- Keeps dirt out of a miniature coax receptacle on the vacuum side of a chamber feedthrough, and protects its thread, until a cable is connected.
- All positions are from the receptacle's flat shoulder, 7.5 mm across, which is where the cover must stop.
- The receptacle has a male 10-32 UNF thread, 4.83 mm across with a pitch of 0.794. Its tip stands 4.0 mm above the shoulder. The first 1.2 mm is a plain relief 3.8 mm across.
- The spring contact lies 0.8 mm inside the tip and must not be touched.
- Put on and taken off by fingers, without tools. The only load is finger torque.
- A neighbouring coupling nut can slide back to about 5 mm from the receptacle's axis, so stay within 10 mm diameter.
- Removed before pump-down and bake. It must leave no rust on the vacuum parts.
- 400 needed a year.

A blind screw cap covers both the contact and the thread, and fingers can remove it. It is turned from 304 stainless bar, which will not leave rust on the receptacle, then knurled, tapped and blackened.

- **Stop:** the flat mouth lands on the receptacle's shoulder. The thread is 5.3 mm deep and the tip enters only 4.0, so the cap seats before the thread runs out.
- **Hole:** it continues at 4.05 mm diameter to a depth of 6.6, which gives the tap 1.3 of run-out. The floor stays 2.6 clear of the receptacle's tip, and the contact lies deeper still.
- **Body:** 6.35 mm across. That leaves 0.76 of wall outside the thread, or 0.56 under the groove, keeps the whole mouth on the 7.5 shoulder, and clears a drawn-back nut by nearly 2.
- **Grip:** a diamond knurl lets fingers turn so small a diameter. A narrow groove separates it from a plain band at the mouth.
- **End:** a 2.4 mm ball on a 1.8 neck brings the overall length to 11.5.

The part in CadQuery (millimetres):

```python
"""Dust cap."""

import cadquery as cq

UNF10_D = 4.83
UNF10_CORE = 4.05
DUST_D, DUST_L, DUST_BAND, DUST_GROOVE_W, DUST_GROOVE_D = 6.35, 7.8, 2.4, 0.6, 5.95
KNOB_D, KNOB_Z, KNOB_NECK, KNOB_BOSS_D, KNOB_BOSS_L = 2.4, 10.3, 1.8, 2.8, 1.1
KNURL_COUNT, KNURL_ROWS, KNURL_STEP, KNURL_SIDE, KNURL_DEPTH = 20, 8, 0.5, 0.5, 0.08
DUST_THREAD, DUST_HOLE = 5.3, 6.6
EDGE = 0.3


def ring(outer, inner, length):
    return cq.Workplane("XY").circle(outer / 2).circle(inner / 2).extrude(length)


cap = cq.Workplane("XY").circle(DUST_D / 2).extrude(DUST_L).faces(">Z").edges().chamfer(EDGE)
cap = cap.cut(ring(DUST_D, DUST_GROOVE_D, DUST_GROOVE_W).translate((0, 0, DUST_BAND)))

diamond = (
    cq.Workplane("XY")
    .box(2 * KNURL_DEPTH, KNURL_SIDE, KNURL_SIDE)
    .rotate((0, 0, 0), (1, 0, 0), 45)
    .val()
)
for row in range(1, KNURL_ROWS + 1):  # diamond knurl
    cap = cap.cut(
        cq.Workplane("XY", origin=(0, 0, DUST_BAND + DUST_GROOVE_W + row * KNURL_STEP))
        .polarArray(DUST_D / 2, row * 180 / KNURL_COUNT, 360, KNURL_COUNT)
        .eachpoint(lambda loc: diamond.moved(loc), True)
    )

cap = (
    cap.union(cq.Workplane("XY").circle(KNOB_BOSS_D / 2).extrude(DUST_L + KNOB_BOSS_L))
    .union(cq.Workplane("XY").circle(KNOB_NECK / 2).extrude(KNOB_Z))
    .union(cq.Workplane("XY", origin=(0, 0, KNOB_Z)).sphere(KNOB_D / 2))
    .cut(cq.Workplane("XY").circle(UNF10_CORE / 2).extrude(DUST_HOLE))
    .cut(cq.Workplane("XY").circle(UNF10_D / 2).extrude(DUST_THREAD))
)

result = cap
```
